The head of a waiter robot is a friendly white face that turns to guests. This is its outer skin; a black cap, separate, closes the top.

Datum: the neck's upright axis, at the head's lowest point. Ahead / up in mm.

- Neck: a carrier ring 103.7 mm in diameter comes down through the bottom. Its flange, 124 mm across, is put in from above.
- Eyes: round inserts, 57.7 mm, at 64 to each side, 141 up.
- Ears: inserts of 63.7 mm with oval rims 72 x 86, on flats 135 out, 56 ahead, 114 up, leaning 9 degrees.
- Mouth: a slot for a 40.7 x 4.7 insert, 28 up.
- Cap: a 159.4 mm centring ring, 44 ahead of the axis, and two 10 mm magnets on the middle line, 136 ahead and 46 behind.
- The whole head weighs about 2 kg and turns at 60 degrees/s.
- 100 a year.

A closed, rounded hollow with a nose can't be pulled off a simple former in one piece, and a hundred a year won't pay for injection tools with slides. Rotation moulding makes it whole, in PA6 with a 3 mm wall; the openings are cut afterwards and the shell is painted.

The load is only the head's own weight, so the openings set the shape. The top opening is 160 mm: it centres the cap's ring and lets the 124 mm flange in, and later gives access to whatever sits inside. The bottom hole is 104 mm, the eyes 58 and the ears 64, each 0.3 mm over its insert for glue.

The ears need flat seats on a round head, so oval pads, 2 mm larger all round than the rims, grow out of the sides. The top ends in a sloping shoulder, lower in front, on which the cap lies; two 10.2 mm holes there take the magnets.

CAD program (build123d, mm):

```python
"""Head shell. Ahead is -Y, up is +Z, and the brief's datum lies at (0, 64, 1208)."""

import math
from bisect import bisect
from functools import cache
from itertools import accumulate
from build123d import *

WALL = 3
HEAD_ROWS = [(1208, 10, -34, -14, 2, 2, -24), (1213, 34, -54, 18, 2, 2, -16), (1224, 58, -70, 58, 2, 2, -2),
             (1242, 88, -84, 96, 2, 2.1, 10), (1262, 110, -92, 118, 2, 2.1, 17), (1288, 123, -98, 135, 2, 2.1, 20),
             (1326, 132, -103, 148, 2, 2.1, 20), (1370, 133, -106, 152, 2, 2.1, 20), (1413, 121, -102, 144, 2.1, 2.1, 20),
             (1445, 102, -86, 129, 2.1, 2.1, 20), (1471, 75, -61, 105, 2.1, 2.1, 20), (1489, 47, -30, 74, 2, 2, 20),
             (1498, 21, -2, 44, 2, 2, 20), (1500, 6, 13, 27, 2, 2, 20)]
NOSE_ROWS = [(1252, 22, -84, -76), (1260, 25, -95, -79), (1268, 27, -107, -82), (1277, 27, -110, -84), (1288, 26, -109, -86),
             (1302, 24, -107, -89), (1320, 21, -105, -92), (1342, 18, -100, -94)]
NOSE_FLANK = [(0, 0), (0.3, 0.22), (0.62, 0.64), (1, 1)]  # from ridge to root, as shares of width and depth
NECK_Y = 64
NECK_HOLE = 104
CROWN_EDGE = [(-130, 1419), (-94, 1430), (-35, 1449), (20, 1458), (80, 1457), (170, 1450)]  # y, z
CROWN_Y, CROWN_OPENING = 20, 160
EYE_X = 64
EYE_Z = 1349
EYE_HOLE = 58
EAR_AT, EAR_TILT, EAR_W, EAR_H, EAR_HOLE = (135, 8, 1322), 9, 72, 86, 64
MOUTH_Z, MOUTH_W, MOUTH_H, MIC_Y = 1236, 41, 5, -62
CROWN_MAGNET = 10
CROWN_MAGNET_YS = (-72, 110)
UP, DOWN = (0, 0, 1), (0, 0, -1)
EAR = Plane(Pos(EAR_AT) * Rot(0, EAR_TILT, 0) * Plane.YZ.location)
MOUTH = Plane((0, MIC_Y, MOUTH_Z), x_dir=(1, 0, 0), z_dir=(0, -1, 0))


def even(rows, count):
    """Rows at even steps on fair curves through the given ones."""
    steps = [math.hypot(b[0] - a[0], max(abs(v - u) for u, v in zip(a[1:5], b[1:5]))) for a, b in zip(rows, rows[1:])]
    rates = [[(v - u) / h for u, v in zip(a, b)] for a, b, h in zip(rows, rows[1:], steps)]
    inner = [[(p * k + q * h) / (h + k) for p, q in zip(a, b)] for a, b, h, k in zip(rates, rates[1:], steps, steps[1:])]
    slopes, run, out = [rates[0], *inner, rates[-1]], [0, *accumulate(steps)], []
    for i in range(count):
        s = run[-1] * i / (count - 1)
        k = min(bisect(run, s), len(steps)) - 1
        t, h = (s - run[k]) / steps[k], steps[k]
        out.append([(1 + 2 * t) * (1 - t) ** 2 * a + t * (1 - t) ** 2 * h * p + t * t * (3 - 2 * t) * b + t * t * (t - 1) * h * q
                    for a, b, p, q in zip(rows[k], rows[k + 1], slopes[k], slopes[k + 1])])
    return out


def section(z, x0, x1, y0, y1, front, back, mid, count):
    """Evenly spaced points round one section: two half superellipses that meet at the widest line."""
    points = []
    for depth, power, way in ((y1 - mid, back, 1), (y0 - mid, front, -1)):
        turns = [math.pi * (1 - math.cos(math.pi * k / 200)) / 2 for k in range(201)]
        fine = [((x0 + x1) / 2 + way * (x1 - x0) / 2 * math.copysign(abs(math.cos(t)) ** (2 / power), math.cos(t)),
                 mid + depth * abs(math.sin(t)) ** (2 / power)) for t in turns]
        run = [0, *accumulate(math.dist(a, b) for a, b in zip(fine, fine[1:]))]
        for k in range(count):
            i = bisect(run, run[-1] * k / count) - 1
            f = (run[-1] * k / count - run[i]) / (run[i + 1] - run[i])
            points.append(Vector(*(a + (b - a) * f for a, b in zip(fine[i], fine[i + 1])), z))
    return points


def body(rows, inset, levels, count):
    """A smooth solid through the rows; inset moves its skin inward along the normal."""
    rows = [r if len(r) == 8 else (r[0], -r[1], *r[1:]) for r in rows]
    rings, wires = [section(*r, count) for r in even(rows, levels)], []
    for i, ring in enumerate(rings):
        below, above, points = rings[max(i - 1, 0)], rings[min(i + 1, levels - 1)], []
        for k, p in enumerate(ring):
            normal = (ring[(k + 1) % len(ring)] - ring[k - 1]).cross(above[k] - below[k]).normalized()
            points.append(p - normal * inset)
        if i in (0, levels - 1):
            level = sum(p.Z for p in points) / len(points)
            points = [Vector(p.X, p.Y, level) for p in points]
        halves = ((points[:count + 1], 1), (points[count:] + points[:1], -1))
        wires.append(Wire([Edge.make_spline(half, [Vector(0, way * (half[1] - half[0]).length, 0), Vector(0, -way * (half[1] - half[0]).length, 0)],
                                            parameters=list(range(count + 1)), scale=False) for half, way in halves]))
    return Solid.make_loft(wires)


@cache
def head_body(inset):
    return body(HEAD_ROWS, inset, 26, 10)


def both_sides(half):
    """The whole of a row of points that is symmetric about x = 0."""
    return [(-x, y) for x, y in reversed(half) if x] + list(half)


def beside(curve, by):
    """Points of the curve that runs at that distance to the left of the given one."""
    edge = Edge.make_spline([Vector(p) for p in curve])
    points = [edge @ (k / 24) + Vector(UP).cross(edge % (k / 24)) * by for k in range(25)]
    return [(p.X, p.Y) for p in points] if by else curve


def prism(plane, curves, reach, both=False):
    """An extrusion bounded by fair curves, whose ends are joined by straight lines."""
    with BuildPart() as solid:
        with BuildSketch(plane):
            with BuildLine():
                for curve, following in zip(curves, curves[1:] + curves[:1]):
                    if len(curve) > 1:
                        Spline(*curve)
                    if curve[-1] != following[0]:
                        Line(curve[-1], following[0])
            make_face()
        extrude(amount=reach, dir=plane.z_dir, both=both)
    return solid.part


def over(curve, lift):
    """All that lies above a curve of the side view."""
    curve = beside(curve, lift)
    return prism(Plane.YZ, [curve, [(curve[-1][0], 1600)], [(curve[0][0], 1600)]], 400, both=True)


def spot(solid, start, way):
    """The plane that touches the solid where a line from start first meets it; its z points out."""
    point, normal = min(((p, n) for face in solid.faces() for p, n in face.find_intersection_points(Axis(start, way))),
                        key=lambda found: (found[0] - Vector(start)).length)
    normal = normal if normal.dot(Vector(way)) < 0 else -normal
    return Plane(point, x_dir=Vector(UP).cross(normal) if abs(normal.Z) < 0.9999 else None, z_dir=normal)


def other_side(plane):
    return Plane((-plane.origin.X, plane.origin.Y, plane.origin.Z), x_dir=(plane.x_dir.X, -plane.x_dir.Y, -plane.x_dir.Z),
                 z_dir=(-plane.z_dir.X, plane.z_dir.Y, plane.z_dir.Z))


def hole(at, along, d, depth, **more):
    """A drilled hole; tap=True if d is a thread, countersink for the diameter of a 90 degree seat."""
    return dict(at=tuple(at), along=tuple(along), d=d, depth=depth, **more)


def wall_hole(plane, d, depth=7):
    return hole(plane.origin + plane.z_dir, -plane.z_dir, d, depth + 1)


def drill(holes):
    """Cuts the holes out of the part that is being built."""
    tools = []
    for h in holes:
        plane = Plane(h["at"], z_dir=h["along"])
        tools.append(Solid.make_cylinder(h["d"] / 2, h["depth"], plane))
        if "countersink" in h:
            tools.append(Solid.make_cone(h["countersink"] / 2, h["d"] / 2 - 0.2, (h["countersink"] - h["d"]) / 2 + 0.2, plane))
    add(tools, mode=Mode.SUBTRACT)


def nose_body(inset):
    with BuildPart() as nose:
        for row in NOSE_ROWS:
            z, half, ridge, root = [v + share * inset for v, share in zip(row, (0.55, -0.5, 1.05, 1.05))]
            with BuildSketch(Plane.XY.offset(z)):
                with BuildLine():
                    Spline(*both_sides([(u * half, ridge + v * (root - ridge)) for u, v in NOSE_FLANK]))
                    Polyline((half, root), (half, -60), (-half, -60), (-half, root))
                make_face()
        loft()
    return nose.part


@cache
def head_form(inset):
    with BuildPart() as ear:
        for deep in (0, 24):
            with BuildSketch(EAR.offset(-inset - deep)):
                Ellipse(*[size / 2 + 2 + 0.7 * deep - inset / 2 for size in (EAR_W, EAR_H)])
        loft()
    with BuildPart() as form:
        add(head_body(inset))
        add(over(CROWN_EDGE, -inset), mode=Mode.SUBTRACT)
        add([ear.part, ear.part.mirror(Plane.YZ)])
        add(nose_body(inset))
    return form.part


@cache
def eye_seats():
    seat = spot(head_body(0), (EYE_X, -300, EYE_Z), (0, 1, 0))
    return [seat, other_side(seat)]


@cache
def crown_seats():
    return [spot(head_form(0), (0, y, 1600), DOWN) for y in CROWN_MAGNET_YS]


def crown_opening():
    with BuildSketch(Plane((0, CROWN_Y, 1420))) as outline:
        Circle(CROWN_OPENING / 2)
    return outline.sketch


def neck_opening():
    with BuildSketch(Plane((0, NECK_Y, 1208))) as outline:
        Circle(NECK_HOLE / 2)
    return outline.sketch


def mouth_opening(play=0):
    with BuildSketch(MOUTH) as outline:
        SlotOverall(MOUTH_W - 2 * play, MOUTH_H - 2 * play)
    return outline.sketch


def head_holes():
    return [*[wall_hole(seat, EYE_HOLE, 12) for seat in eye_seats()], *[wall_hole(seat, EAR_HOLE) for seat in (EAR, other_side(EAR))],
            *[wall_hole(seat, CROWN_MAGNET + 0.2, 5) for seat in crown_seats()]]


with BuildPart() as shell:
    add(head_form(0))
    add(head_form(WALL), mode=Mode.SUBTRACT)
    for opening in (crown_opening(), neck_opening()):
        extrude(opening, amount=60, mode=Mode.SUBTRACT)
    extrude(mouth_opening(), amount=40, mode=Mode.SUBTRACT)
    drill(head_holes())

result = shell.part
```
